200 shafts a year, please, for a gripper that turns a microplate by half a turn. Positions are along the axis from the front face of the bearing block.

- Two F6900 bearings, bore 10 mm, inner ring 13.8 mm outside. Their rings reach from 1.5 mm ahead to 4.5 mm behind, and from 21.5 to 27.5 mm behind.
- A coupling hub with a 10 mm bore, from 31.5 to 44.5 mm behind; the motor gives 0.4 N·m.
- The carrier, a 4 mm steel plate, from 13 to 178 mm ahead, with a window from 82 to 160 mm. Its underside lies 3.5 mm above the axis. Two M4 screws hold it to the shaft, on the centre line, 51 and 61 mm ahead.
- Two fixed 4 mm pins, 17 mm either side of the axis and 4 mm below it, stick out 11 mm from the block. The shaft must stop against them at each end of its half turn.

A hand may press 50 N on the plate, as far as 164 mm ahead, and roll it against its stop with 3 N·m. The shaft must not shift lengthwise. It is wiped with ethanol.

The hand's load decides the material. At the front bearing the 10 mm journal sees 50 x 166 / (π x 9.97³ / 32) = 85 MPa, and the sharp shoulder beside it raises that locally. I turn the shaft from 17-4PH, a strong stainless steel that leaves a wide margin and stands ethanol.

Ahead of the block the shaft is 16 mm thick. A milled flat, 3.5 mm above the axis, gives the carrier a seat 14.4 mm wide, with 11.5 mm of metal below it for two M4 threads.

A 4 mm dowel pressed through the shaft 7 mm ahead of the block meets the fixed pins. Pin on pin, 4 mm off centre, it stops level at both ends. It takes the hand's 3 N·m before that reaches journal or coupling.

A 13 mm step touches only the front bearing's inner ring, and a clip groove lies right behind the rear one, so the shaft can't shift. The 9.97 mm journal slides into both rings, is glued there, and runs on 11.5 mm into the coupling.

CAD program (OpenSCAD, mm):

```openscad
// Flip shaft, along y. y = 0 lies 79 mm ahead of the bearing block's front face; y grows toward the coupling.

$fn = 96;
eps = 0.01;

CARRIER_REAR = 66;
SHAFT_SCREWS = [[0, 18], [0, 28]];
FLAT_Z = 3.5;
FLIP_BLOCK_Y = [79, 105];
CROSS_PIN_Y = 72;

// slides into the bearings, with retaining compound; tight on a 4 m6 dowel
JOURNAL = 9.97;
PIN_SEAT = 3.98;
CLIP_Y = FLIP_BLOCK_Y[1] + 1.5;
CLIP_R = 4;
CLIP_W = 1.1;
SHAFT_PROFILE = [
    [8, 5],
    [8, 76],
    [6.5, 76],
    [6.5, FLIP_BLOCK_Y[0] - 1.5],
    [JOURNAL / 2, FLIP_BLOCK_Y[0] - 1.5],
    [JOURNAL / 2, 121.5],
    [4.5, 122]
];

module shaft_section() {
    difference() {
        polygon(concat([[0, 5]], SHAFT_PROFILE, [[0, 122]]));
        // DIN 6799 groove
        translate([CLIP_R, CLIP_Y])
            square([6 - CLIP_R, CLIP_W]);
    }
}

module flip_shaft() {
    difference() {
        rotate([-90, 0, 0])
            rotate_extrude()
                shaft_section();

        // flat
        translate([-10, 0, FLAT_Z])
            cube([20, CARRIER_REAR + 1, 10 - FLAT_Z]);

        // screw holes
        for (p = SHAFT_SCREWS)
            translate([p[0], p[1], -8 - eps])
                cylinder(d = 4, h = 16 + 2 * eps);

        // cross pin
        translate([0, CROSS_PIN_Y, 0])
            rotate([0, 90, 0])
                cylinder(d = PIN_SEAT, h = 16 + 2 * eps, center = true);
    }
}

flip_shaft();
```
